A battery pod, 190 mm across and about 11 kg, slides by hand into the stern of an underwater vehicle; this part guides its right side, as seen from the bow looking aft, and carries its latch. Positions run out and up from the pod's axis, and aft from the dock plate's rear face. The frame's top is 63 mm below, with M5 holes 124 mm out at 15 and 53 mm aft. The dock plate's M5 screws come 104 mm out, 2 and 43 mm below the axis. A 20 mm thick yoke over the pod, centred 91 mm aft, needs a seat 32 mm below the axis and passes an M5 screw 110 mm out. The latch lever, 20 mm wide with a 0.8 mm spring washer, turns 7° on an M5 pin 145 mm aft, 118 mm from the axis and 28° above level. Tipped stern-down, the pod pulls 110 N on the latch. A 7 mm sling rope needs an eye. The pod's rear face is 383 mm aft. Six a year.

So many faces at different angles in one piece, six times a year, point to printing. I use PA12, which also slides well, and leave the pod's track unpainted.

The track is bored to 192.4 mm, which gives the pod 1.2 mm all round. The guide is 345 mm long. Its rear tapers to a slim horn beside the pod, which steers it before it reaches the dock.

At the front, a flat face takes two threaded inserts for the dock plate's screws, so guide and plate brace each other. Two 8 mm lugs go down to the frame. A slot 22 mm long gives the yoke 1 mm on each side above its seat.

The latch sits in a fork 36 mm wide with a 20.8 mm slot, for lever and washer. The cheeks total 15.2 mm, so 110 N on the 5 mm pin gives 110 / 76 = 1.4 MPa. A sloped ledge in the slot stops the lever at 7°. A 10 mm hole takes the rope.

The model, in build123d:

```python
"""Right guide, as seen from the bow, looking aft.

x runs out from the pod's axis, y aft and z up. The brief's datum, on that axis at the dock plate's rear face, lies at y = 285, z = 178.
"""

import functools
import math
from build123d import *

LUG_T = 8
PLATE_Z, PLATE_T, RIB_T = 103, 12, 20
DECK_Z = PLATE_Z + PLATE_T
BAY_X = 74
CRADLE_Y, CRADLE_SCREW_X, CRADLE_X = 376, 110, 118
YOKE_Z = 146
POD_PLAY = 1.2
DOCK_T = 16
DOCK_PLAY = 1
BRACE_SCREWS = [(104, 135), (104, 176)]  # they tie the dock plate to the guides
AXIS_Z, TUBE_D = 178, 190
LIP_T = 6
CAP_T = 10
POD_Y = (302, 652)
END = LIP_T + CAP_T
NOSE_Y, TAIL_Y = POD_Y[0] - END, POD_Y[1] + END
GUIDE_X, GUIDE_SCREWS = 112, [(124, 300), (124, 338)]
HORN = [(402, 138, 128, 200), (440, 148, 132, 202), (490, 148, 138, 200), (560, 128, 148, 196), (630, 104, 160, 190)]  # y, outer x, z from, z to
LATCH_ANGLE = 28
HINGE_Y = 430
HINGE_R = 118
LEVER_W = 20
LEVER_SWING = 7
FORK_W = 36
HEEL, WASHER_GAP = (-26, -8), 0.8  # from the hinge; the room of the spring washer that keeps a lever where it is put
CLEAR = {3: 3.4, 4: 4.5, 5: 5.5, 6: 6.6, 8: 9}
UP = (0, 0, 1)
AFT = (0, 1, 0)
FORE = (0, -1, 0)
UNDER = (Align.CENTER, Align.CENTER, Align.MAX)


def polar(r, angle):
    return r * math.cos(math.radians(angle)), r * math.sin(math.radians(angle))


def seat(at, out=UP):
    """A place on a face: z points out of it."""
    return Plane(tuple(at), z_dir=tuple(out)).location


def level(points, z, out=UP):
    return [seat((x, y, z), out) for x, y in points]


def bore(places, d, depth):
    with Locations(*places):
        Cylinder(d / 2, depth, align=UNDER, mode=Mode.SUBTRACT)


def block(x, y, z, mode=Mode.ADD):
    with Locations((min(x), min(y), min(z))):
        Box(abs(x[1] - x[0]), abs(y[1] - y[0]), abs(z[1] - z[0]), align=Align.MIN, mode=mode)


def outline(points):
    """A sketch region through corners, whichever way round they run."""
    area = sum(a[0] * b[1] - a[1] * b[0] for a, b in zip(points, [*points[1:], points[0]]))
    Polygon(*(points if area > 0 else points[::-1]), align=None)


def latch_place(side=1):
    """At a latch's hinge: x runs aft, y away from the pod, z along the hinge."""
    x, z = polar(1, LATCH_ANGLE)
    return Plane((side * x * HINGE_R, HINGE_Y, AXIS_Z + z * HINGE_R), AFT, (z, 0, -side * x)).location


DOCK_Y = NOSE_Y - DOCK_PLAY - DOCK_T / 2
ROPE_EYE = (134, 452)


@functools.cache
def make_right_guide():
    swing, front = math.radians(LEVER_SWING), DOCK_Y + DOCK_T / 2
    ledge = [(x, HEEL[1] / math.cos(swing) + x * math.tan(swing)) for x in (-34, -19)]  # the open lever's heel lies flat on it
    with BuildPart() as guide:
        for y, x, low, high in HORN:
            with BuildSketch(Plane.XZ.offset(-y)):
                with Locations((x, (low + high) / 2)):
                    RectangleRounded(90, high - low, (high - low) * 0.45, align=(Align.MAX, Align.CENTER))
        loft()
        with BuildSketch(Plane.XZ.offset(-front)):  # the front part, kept low for the vehicle's shell above it
            outline([(BAY_X, DECK_Z), (GUIDE_X, DECK_Z), (GUIDE_X, 180), (98, 204), (BAY_X, 204)])
        extrude(amount=front - HINGE_Y - 16)
        with BuildSketch(Plane.XY.offset(DECK_Z)):
            with Locations(*GUIDE_SCREWS):
                Circle(10)
                Rectangle(16, 20, align=(Align.MAX, Align.CENTER))
        extrude(amount=LUG_T)
        block((BAY_X, CRADLE_X), (CRADLE_Y - RIB_T / 2, CRADLE_Y + RIB_T / 2), (DECK_Z, YOKE_Z))  # the yoke's seat
        block((BAY_X, CRADLE_X), (CRADLE_Y - RIB_T / 2 - 1, CRADLE_Y + RIB_T / 2 + 1), (YOKE_Z, 210), Mode.SUBTRACT)
        bore(level([(CRADLE_SCREW_X, CRADLE_Y)], YOKE_Z), CLEAR[6], YOKE_Z - DECK_Z)
        with BuildSketch(Plane(latch_place())):  # the lever's fork
            outline([(-28, -34), (18, -34), (18, -12), (8, 6), (-10, 6), (-28, -6)])
            Circle(10)
        extrude(amount=FORK_W / 2, both=True)
        with BuildSketch(Plane(latch_place())):
            outline([(-27, -34), (16, -34), (16, -12), (-27, -12)])
        extrude(amount=46)
        with BuildSketch(Plane(latch_place()).offset(-LEVER_W / 2)):
            outline([*ledge, (-16, -17), (22, -17), (22, 20), (-34, 20)])
        extrude(amount=LEVER_W + WASHER_GAP, mode=Mode.SUBTRACT)
        bore([latch_place() * Pos(0, 0, FORK_W / 2)], 5.3, FORK_W)
        bore([seat((0, TAIL_Y, AXIS_Z), AFT)], TUBE_D + 2 * POD_PLAY, TAIL_Y - front)
        bore([seat((x, front, z), FORE) for x, z in BRACE_SCREWS], 6, 12)  # for heat-set inserts
        bore(level(GUIDE_SCREWS, DECK_Z + LUG_T), CLEAR[5], LUG_T)
        bore(level([ROPE_EYE], 220), 10, 100)
    return guide.part


result = make_right_guide()
```
